Balls of 40 mm are pushed up through this tube to the throwing head of a table tennis launcher, and the tube also carries that head. It slides and turns in an upright tube of 45.4 mm bore, whose top is 24 mm above the table top and whose seat is 186 mm below it. A lock shoe 24 mm high presses on it, centred 17.5 mm below the table top. There are four working heights, 40 mm apart, which the user must be able to find again; the lowest rests on the seat. At the second, the ball line rises at 41 degrees through a point 89 mm ahead of the upright axis and 225 mm above the table. The tube ends 35 mm before that point, and the head grips its last 30 mm in a 45.1 mm bore. A hand may press on the head with 50 N, up to 145 mm ahead of the axis. Make 2,000 a year, as light as is sensible.

The ball and the outer bore fix the section between them: 45 mm outside slides in 45.4 mm, and a 1.5 mm wall leaves a 42 mm bore. That gives the ball 2 mm, some of which the bend may use up by going oval. Strength is no issue: 50 N x 145 mm is about 7 N m, or 4 MPa where the wall is thinnest. So I choose aluminium, at about 0.2 kg.

One bend of 49 degrees turns the upright run into the 41 degree line. Its radius is 90 mm, twice the diameter, so the tube is bent soft over a mandrel and aged afterwards. A straight end of 42 mm remains, enough for the head's 30 mm grip. At the lowest setting the bend still starts about 43 mm above the outer tube; at the highest, the foot is 36 mm below the shoe.

Four grooves, 1.6 mm wide and 0.3 mm deep, mark the heights at the outer tube's rim. They leave 1.2 mm of wall. Black anodising gives a hard sliding surface.

The part in CadQuery (millimetres):

```python
"""Upper tube."""

import math
import cadquery as cq


def sin(angle):
    return math.sin(math.radians(angle))


def cos(angle):
    return math.cos(math.radians(angle))


def tan(angle):
    return math.tan(math.radians(angle))


BALL = 40
TABLE = 300  # table top above the feet
ELEVATION = 41  # rise of the ball line
NIP_AHEAD, NIP_HIGH = 89, TABLE + 225  # where the wheels grip the ball
TUBE_D, TUBE_WALL, TUBE_BEND = 45, 1.5, 90
TUBE_END = -35  # along the ball line, from the nip
LOWER_SEAT, LOWER_TOP = 114, TABLE + 24  # the outer tube's seat and rim
RINGS, RING_W, RING_DEEP = 4, 1.6, 0.3  # height marks, one ball apart
TUBE_FOOT = LOWER_SEAT + BALL
BEND_ANGLE = 90 - ELEVATION
BEND_START = NIP_HIGH - NIP_AHEAD * tan(ELEVATION) - TUBE_BEND * tan(BEND_ANGLE / 2)
TUBE_NOSE = NIP_AHEAD / cos(ELEVATION) - TUBE_BEND * tan(BEND_ANGLE / 2) + TUBE_END
RING_Z = [LOWER_TOP + RING_W / 2 + BALL * (1 - k) for k in range(RINGS)]

path = (
    cq.Workplane("YZ")
    .moveTo(0, TUBE_FOOT)
    .lineTo(0, BEND_START)
    .tangentArcPoint(
        (-TUBE_BEND * (1 - cos(BEND_ANGLE)), BEND_START + TUBE_BEND * sin(BEND_ANGLE)),
        relative=False,
    )
    .polarLine(TUBE_NOSE, 90 + BEND_ANGLE)
    .wire()
)
tube = (
    cq.Workplane("XY", origin=(0, 0, TUBE_FOOT))
    .circle(TUBE_D / 2)
    .circle(TUBE_D / 2 - TUBE_WALL)
    .sweep(path)
)
for z in RING_Z:
    ring = (
        cq.Workplane("XY", origin=(0, 0, z - RING_W / 2))
        .circle(TUBE_D)
        .circle(TUBE_D / 2 - RING_DEEP)
        .extrude(RING_W)
    )
    tube = tube.cut(ring)

result = tube
```
